Two jet nozzles finish the tail of a toy aircraft. They give no thrust, but cooling air from the electronics leaves through them.

For each nozzle, measured from the body's rear face on the nozzle's axis:
- It mounts on a round foam stub, 23.1 mm across at the face, 2.6 mm long and narrowing by 8.6° a side. The stub is split 2 mm below its axis between two body halves, which the nozzle should help to hold together.
- Air arrives through a 12 mm bore, 1.5 mm below the axis. Leave at least 50 mm² open.
- It should look like a deep exhaust, seen from behind.
- The carton leaves 70 mm behind the face.
- It sits at the far tail, where each gram upsets the balance.
- 120,000 a year.

Each gram at the tail upsets the balance, so this is a formed shell of black ABS sheet with a wall of 0.35 mm.

It is 18.5 mm long and tapers from 24 mm to 18.4 mm, at the same angle as the stub. It slides on until it seats, with 0.1 mm left for glue, and its closed ring ties the two foam halves together. The base ends plainly, 24 mm across. A band round it, 2.7 mm long and 24.4 mm across at its edge, would finish it more boldly, but the inside has to run straight beneath to fit the stub. The wall would then have to grow to 0.55 mm at the edge, and sheet drawn over a raised tool doesn't thicken there.

For a look of depth the end turns inwards, into a throat 10.5 mm wide and 3 mm deep. The throat narrows slightly, so the sheet leaves the raised tool in one pull. Forming leaves the throat shut, so an 8.5 mm hole is drilled in it afterwards. That opens 57 mm² for the air.

The part in FreeCAD (millimetres):

```python
"""Nozzle."""

import FreeCAD as App
import Part
from FreeCAD import Vector

LENGTH = 390
BODY_END = 371.5
FORMED_WALL = 0.35  # of the sheet once formed
NOZZLE_BASE, NOZZLE_END, NOZZLE_MOUTH = 24, 18.4, 10.5
NOZZLE_LENGTH = LENGTH - BODY_END
NOZZLE_THROAT = 3
NOZZLE_HOLE = 8.5


def turned_section(straight):
    """Half a section about the y axis, from (y, radius) points."""
    points = [Vector(0, y, -r) for y, r in straight]
    return Part.Face(Part.makePolygon(points + points[:1]))


def nozzle_radius(depth):
    return (NOZZLE_BASE - (NOZZLE_BASE - NOZZLE_END) * depth / NOZZLE_LENGTH) / 2


def nozzle_form(inset=0):
    """A dummy nozzle's outside or inside as formed, with the sunken throat still shut."""
    mouth, end = NOZZLE_MOUTH / 2 + inset, inset - NOZZLE_LENGTH
    section = turned_section([
        (0, 0),
        (0, nozzle_radius(0) - inset),
        (end, nozzle_radius(-end) - inset),
        (end, mouth),
        (end + NOZZLE_THROAT, mouth - 0.4),
        (end + NOZZLE_THROAT, 0),
    ])
    form = section.revolve(Vector(0, 0, 0), Vector(0, 1, 0), 360)
    rims = [e for e in form.Edges if abs(e.CenterOfMass.y - end) < 1e-4]
    return form.makeFillet(1 - inset, rims)


def make_nozzle():
    nozzle = nozzle_form().cut(nozzle_form(FORMED_WALL))
    hole = Part.makeCylinder(NOZZLE_HOLE / 2, NOZZLE_LENGTH, Vector(0, 0, 0), Vector(0, -1, 0))
    return nozzle.cut(hole)


result = make_nozzle()
Part.show(result)
```
